Make the finger button that works a small drone's power switch through the top of its body. Measured from the top of the free switch plunger, which is 2.1 mm across, moves 0.25 mm and needs 2.6 N, the circuit board is 1.5 mm below and the switch case is 5.1 mm square, with its top 0.5 mm below; above, a fixed ring reaches from 0.55 to 3.0 mm with a bore that narrows to 9.88 mm, and the deck is at about 3.35 mm. The button is dropped in from below before the body is closed, must stay captive, and has to return by the switch's own spring.

With only 0.25 mm of travel, height matters more than strength. The button is a hollow ABS moulding with a central stem, 1.8 mm across at its tip, that rests directly on the plunger.

A body 9.6 mm across at the flange, tapering to 9.5, runs in the ring with at least 0.16 mm round it. Below, an 11.2 mm flange cannot pass the bore. Its top is 0.35 mm under the ring at rest, so tolerances in the body do not preload the switch.

The skirt flares inside over the height of the flange, from 7.6 mm to 8.8 mm at its lower edge, which leaves 0.79 mm at that edge to the corners of the switch case, 7.2 mm across its diagonal, and 0.66 mm at the top of the case. Pressed, it still stands 0.55 mm above the board and 0.49 mm clear of the corners. A straight skirt 7.5 mm wide would leave only 0.14 mm there: shaken up against the ring, the skirt rises 0.15 mm above the case, and the play in the bore lets its edge stray 0.16 mm, or about 0.3 mm when a press off centre tilts it, with any error in the switch's place on top, so it could come down on a corner and block the button. The flare leaves 0.8 mm of wall where the skirt meets the body. The crown rises to 3.6 mm, just proud of the deck, so a finger finds it. Parting and gate are at the flange, which the ring hides.

The model, in FreeCAD:

```python
"""Power button. Its origin is the top of its flange."""

import math

import FreeCAD as App
import Part
from FreeCAD import Vector

BUTTON_D = 9.6
BOARD_Z = 9.3
BOARD_T = 1
SWITCH_H = 1.5
BUTTON_Z = 12

rim, crown, stem = 3, 3.4, BOARD_Z + BOARD_T + SWITCH_H - BUTTON_Z
r = BUTTON_D / 2
# inside, the skirt flares below the flange's top to pass the corners of the switch case
points = [(r - 0.05, rim), (r, 0), (r + 0.8, 0), (r + 0.82, -0.9), (r - 0.4, -0.9), (r - 1, 0), (r - 1.15, rim - 1.1), (0.95, crown - 1.2), (0.9, stem), (0, stem), (0, crown)]
points = [Vector(x, 0, z) for x, z in points]
edges = [Part.LineSegment(a, b).toShape() for a, b in zip(points, points[1:])]

# the top is a shallow dome, level at the axis
half = (r - 0.05) / 2
dome_r = ((r - 0.05) ** 2 + (crown - rim) ** 2) / (2 * (crown - rim))
middle = Vector(half, 0, crown - dome_r + math.sqrt(dome_r ** 2 - half ** 2))
edges.append(Part.Arc(points[-1], middle, points[0]).toShape())

profile = Part.Face(Part.Wire(edges))
button = profile.revolve(Vector(0, 0, 0), Vector(0, 0, 1), 360)

result = button
Part.show(result)
```
